A spray lance has to click into a standard quick coupler. Design the end piece that is joined to its tube, one per lance, 150 a year.

Measure from the coupler's front face. Inside it, the coupler accepts a shank 11.8 mm across and 18 mm long. Its balls lock in a groove 9.6 mm across, from 5 to 9 mm behind the face, and its seal runs on the shank. In front, the lance is a stainless tube, 12 mm outside and 8 mm inside. A clamp grips that tube from 14 mm ahead of the face onward. It takes all the bending, and it must close on plain tube, not on the joint.

The water is at 310 bar and flows at 15 litres a minute. No passage may be under 4 mm. The joint is permanent.

Pressure tries to blow the plug out: 31 MPa on an 11.8 mm shank is 3.4 kN, held by the balls. With a 5 mm bore, 53 mm² remain under the groove, so the metal there would see 64 MPa if all of this force crossed the groove. Less does, because the balls meet the push on the tip at the groove's rear wall. Even 64 MPa is safe in 304, and water passes at about 13 m/s.

I choose 304 because the piece is welded to the tube. It is turned from both ends and passivated after welding.

The shank and groove follow the coupler. The tip is tapered over 1 mm so that it enters the seal without cutting it.

Ahead of the face a short 12 mm collar matches the tube's outside, so the weld joins two flush edges. It ends 8 mm out, which leaves 6 mm between joint and clamp. From there a 7.7 mm spigot runs 8 mm into the tube. It centres the parts for welding and backs the root of the weld.

CAD program (CadQuery, mm):

```python
"""Lance plug."""

import cadquery as cq

QUICK_D, QUICK_LENGTH, QUICK_GROOVE = 11.8, 18, (-9, -5, 9.6)  # 1/4 inch pressure washer quick plug
SMALL_BORE = 5
PLUG_COLLAR = 16
LANCE_SPIGOT = 8
LANCE_D = 12
LANCE_WALL = 2


def turned(profile):
    """Revolves a profile of (diameter, place along the axis)."""
    return (
        cq.Workplane("XZ")
        .polyline([(d / 2, at) for d, at in profile])
        .close()
        .revolve(360, (0, 0), (0, 1))
    )


def groove(start, end, d):
    return turned([(d, start), (2 * d, start), (2 * d, end), (d, end)])


QUICK_PLUG = [(QUICK_D - 2, -QUICK_LENGTH), (QUICK_D, 1 - QUICK_LENGTH), (QUICK_D, 0)]
LANCE_BORE = LANCE_D - 2 * LANCE_WALL
PLUG_NOSE = [*QUICK_PLUG, (LANCE_D, 2)]
PLUG_SPIGOT = [
    (LANCE_BORE - 1, PLUG_COLLAR),
    (LANCE_BORE - 0.3, PLUG_COLLAR - 0.5),
    (LANCE_BORE - 0.3, PLUG_COLLAR - LANCE_SPIGOT),
    (LANCE_D, PLUG_COLLAR - LANCE_SPIGOT),
]

plug = turned(
    [(SMALL_BORE, -QUICK_LENGTH), *PLUG_NOSE, *PLUG_SPIGOT[::-1], (SMALL_BORE, PLUG_COLLAR)]
).cut(groove(*QUICK_GROOVE))

result = plug
```
